Wanted: 8,000 wheel rims a year for a cheap indoor robot, each carrying 3.3 N and 0.078 N m, pushed on and pulled off by hand without tools. With z measured outboard from the wheel's middle plane, the plastic motor shaft has its shoulder at z -17 and reaches 7 mm beyond it, 5.4 mm in diameter with two flats 3.7 mm apart, while screw heads on the robot's side reach z -15.1 at radii up to 25 mm. A hollow rubber tyre, 26 mm wide, is stretched on; its two beads have a 48.8 mm bore between z 7.8 and 9.9 on either side, must not slip inward or outward, and need room to drop in while the tyre is fitted.

At 8,000 a year a mould pays, and ABS gives a tough, cheap rim. The beads sit on 50 mm seats, stretched by 1.2 mm, against ribs of 52.6 mm that stop them moving inward, so a tyre pushed to one side is held by the rib on the other. Between the ribs the barrel drops to 44.4 mm, so one bead can sink in during fitting. That waist cannot leave the mould axially, so two slides form it.

The barrel ends at z -12.5, 2.6 mm from the screw heads. Only the slim hub, 8 mm at its end, reaches on to the shaft's shoulder. Its socket has 0.2 mm of play, and six small crush ribs take that up and grip 0.08 mm tight. They absorb the shaft's tolerance and let go at an estimated 60 N.

Five spokes taper from the hub and are cored 6.8 mm deep from behind, which leaves a face about 2.2 mm thick and avoids sink marks. Spokes, their cores and the hub's outside have 1 degree of draft.

CAD program (CadQuery, mm):

```python
"""Rim. Drop-centre barrel, five hollow spokes, a dished centre and a hub with crush ribs for the TT shaft."""

import math
import cadquery as cq

TRACK = 175
BOX_W = 140
SHEET = 1.5
CASE_T = 18.8
SHAFT_D, SHAFT_FLATS, SHAFT_OUT, SHAFT_ROUND = 5.4, 3.7, 9, 2  # the standard two-flat TT shaft
MOTOR_MID = BOX_W / 2 - SHEET - CASE_T / 2
RIM_HALF, RIM_R, RIM_LIP_R, RIM_STEP_Z = 12.5, 25, 22.6, 7.5
RIB_R, RIB_Z, WELL_R, RIM_WALL = 26.3, (6.5, 7.8), 20.5, 1.7  # ribs that hold the beads
DRAFT, RIM_BLEND, LIP_STEP = 1, 0.6, 0.7
SPOKES, SPOKE_FACE, SPOKE_BACK, SPOKE_ROOT_W, SPOKE_TIP_W, SPOKE_BLEND = 5, 11, 2, 12.6, 4.8, 6.5
SPOKE_BEVEL_R, SPOKE_BEVEL, DIMPLE_R, DIMPLE_D = 19, 1.6, 13, 1
POCKET_R, POCKET_W, POCKET_DEPTH = (10, 20), (6.2, 3.2), 6.8  # spokes cored from behind
DISH_D, DISH_FLOOR_D, DISH_FLOOR = 17.6, 16, 3.8
CENTRE_D, CENTRE_TOP = 9.2, 8.5
STUDS, STUD_CIRCLE, STUD_D, STUD_TOP = 4, 15.6, 1.8, 6.5
HUB_D, HUB_CORE_D, HUB_PLAY, HUB_LEAD = 8, 3.4, 0.2, 0.3
CRUSH_D, CRUSH_PITCH, CRUSH_GRIP, CRUSH_LEAD = 0.8, 2.2, 0.08, 1.2  # six ribs grip the shaft, on and off with about 60 N
HUB_END = MOTOR_MID + CASE_T / 2 + SHAFT_ROUND - TRACK / 2
SOCKET_DEPTH = SHAFT_OUT - SHAFT_ROUND + 0.5
SIDES = (-1, 1)


def tan(degrees):
    return math.tan(math.radians(degrees))


def level(z):
    return cq.Workplane("XY", origin=(0, 0, z))


def row(count, pitch):
    return [(k - (count - 1) / 2) * pitch for k in range(count)]


def polygon(points):
    return cq.Sketch().polygon([*points, points[0]])


def turned(sketch):
    """A profile in XZ, revolved about Z."""
    return cq.Workplane("XZ").placeSketch(sketch).revolve(360, (0, 0, 0), (0, 1, 0))


def two_flats(diameter, across):
    """A circle with two flats, which face Y."""
    return cq.Sketch().circle(diameter / 2).rect(diameter + 1, across, mode="i")


def spoke_star():
    """Five tapered spokes, blended into each other at their roots."""
    half_step = 180 / SPOKES
    root_x = SPOKE_ROOT_W / 2 / (tan(half_step) + (SPOKE_ROOT_W - SPOKE_TIP_W) / 2 / RIM_R)
    corners = [(RIM_R, -SPOKE_TIP_W / 2), (RIM_R, SPOKE_TIP_W / 2), (root_x, root_x * tan(half_step))]
    points = []
    for k in range(SPOKES):
        c, s = math.cos(2 * math.pi * k / SPOKES), math.sin(2 * math.pi * k / SPOKES)
        points += [(x * c - y * s, x * s + y * c) for x, y in corners]
    return polygon(points).vertices().filter(lambda v: math.hypot(v.X, v.Y) < WELL_R).fillet(SPOKE_BLEND).reset()


lip = RIM_LIP_R + (RIM_HALF - RIM_STEP_Z) * tan(DRAFT)
bed = WELL_R + RIM_WALL
half = [(WELL_R + 0.2, RIM_STEP_Z - 0.5), (RIM_LIP_R, RIM_STEP_Z), (lip, RIM_HALF), (RIM_R - LIP_STEP - 0.1, RIM_HALF),
        (RIM_R - LIP_STEP, RIM_HALF - LIP_STEP), (RIM_R, RIM_HALF - LIP_STEP), (RIM_R, RIB_Z[1]),
        (RIB_R, RIB_Z[1] - 0.1), (RIB_R, RIB_Z[0]), (bed, RIM_STEP_Z - RIM_WALL)]
crush_ribs = [(side * (SHAFT_D - CRUSH_GRIP + CRUSH_D) / 2, 0) for side in SIDES]
crush_ribs += [(x, side * (SHAFT_FLATS - CRUSH_GRIP + CRUSH_D) / 2) for side in SIDES for x in row(2, CRUSH_PITCH)]

face = (
    polygon([(0, SPOKE_BACK), (bed - 1, SPOKE_BACK), (bed - 1, RIM_STEP_Z - 1), (RIM_LIP_R + 1, RIM_STEP_Z - 0.5), (RIM_LIP_R + 1, SPOKE_FACE - SPOKE_BEVEL),
             (SPOKE_BEVEL_R, SPOKE_FACE), (DISH_D / 2, SPOKE_FACE), (DISH_FLOOR_D / 2, DISH_FLOOR), (0, DISH_FLOOR)])
    .vertices().filter(lambda v: 1 < v.X < DISH_D / 2 + 0.1).fillet(RIM_BLEND).reset()
)
spokes = level(SPOKE_BACK).placeSketch(spoke_star()).extrude(SPOKE_FACE - SPOKE_BACK, taper=DRAFT).intersect(turned(face))

(r0, r1), (w0, w1) = POCKET_R, POCKET_W
pocket = (
    level(SPOKE_BACK)
    .placeSketch(polygon([(r0, -w0 / 2), (r1, -w1 / 2), (r1, w1 / 2), (r0, w0 / 2)]).vertices().fillet(0.8).reset())
    .extrude(POCKET_DEPTH, taper=DRAFT)
    .faces(">Z").edges().fillet(RIM_BLEND - 0.1)
)
for k in range(SPOKES):
    spokes = spokes.cut(pocket.rotate((0, 0, 0), (0, 0, 1), k * 360 / SPOKES))

dimple = cq.Solid.makeCone(DIMPLE_D / 4, DIMPLE_D / 2, 0.3, pnt=cq.Vector(0, 0, -0.3))
spokes = spokes.cut(level(SPOKE_FACE).polarArray(DIMPLE_R, 0, 360, SPOKES).eachpoint(lambda loc: dimple.moved(loc), True))

barrel = (
    polygon([*[(r, -z) for r, z in half], *reversed(half), (WELL_R, SPOKE_BACK)])
    .vertices().filter(lambda v: abs(v.Y) > RIB_Z[1] + 1 and v.X > lip + 0.1).fillet(LIP_STEP / 3).reset()
    .vertices().filter(lambda v: abs(v.Y) > SPOKE_BACK + 1 and v.X < lip + 0.1).fillet(RIM_BLEND).reset()
)
rim = turned(barrel).union(spokes)

root, skirt = HUB_D / 2 + (SPOKE_BACK - HUB_END) * tan(DRAFT), CENTRE_D / 2 + 3 * RIM_BLEND
hub = (
    polygon([(0, HUB_END), (HUB_D / 2, HUB_END), (root, SPOKE_BACK), (skirt, SPOKE_BACK), (skirt, DISH_FLOOR), (CENTRE_D / 2 + 0.2, DISH_FLOOR),
             (CENTRE_D / 2, CENTRE_TOP), (0, CENTRE_TOP)])
    .vertices().filter(lambda v: v.Y > HUB_END + 1 and 1 < v.X < skirt - 0.1).fillet(RIM_BLEND).reset()
)
rim = rim.union(turned(hub))

stud = cq.Solid.makeCone(STUD_D / 2 + 0.1, STUD_D / 2, STUD_TOP - DISH_FLOOR)
rim = rim.union(level(DISH_FLOOR).polarArray(STUD_CIRCLE / 2, 45, 360, STUDS).eachpoint(lambda loc: stud.moved(loc), True))

rim = rim.cut(level(HUB_END).placeSketch(two_flats(SHAFT_D + HUB_PLAY, SHAFT_FLATS + HUB_PLAY)).extrude(SOCKET_DEPTH))
rim = rim.newObject(rim.faces("<Z").val().innerWires()[0].Edges()).chamfer(HUB_LEAD)

rib_l = SOCKET_DEPTH - HUB_LEAD - CRUSH_LEAD
crush_rib = turned(polygon([(0, -CRUSH_LEAD), (CRUSH_D / 8, -CRUSH_LEAD), (CRUSH_D / 2, 0), (CRUSH_D / 2, rib_l), (0, rib_l)])).val()
rim = rim.union(level(HUB_END + HUB_LEAD + CRUSH_LEAD).pushPoints(crush_ribs).eachpoint(lambda loc: crush_rib.moved(loc), True))

core_l = CENTRE_TOP - RIM_WALL - HUB_END - SOCKET_DEPTH
core = cq.Solid.makeCone(HUB_CORE_D / 2, HUB_CORE_D / 2 - core_l * tan(DRAFT), core_l, pnt=cq.Vector(0, 0, HUB_END + SOCKET_DEPTH))
rim = rim.cut(cq.Workplane(obj=core))

result = rim
```
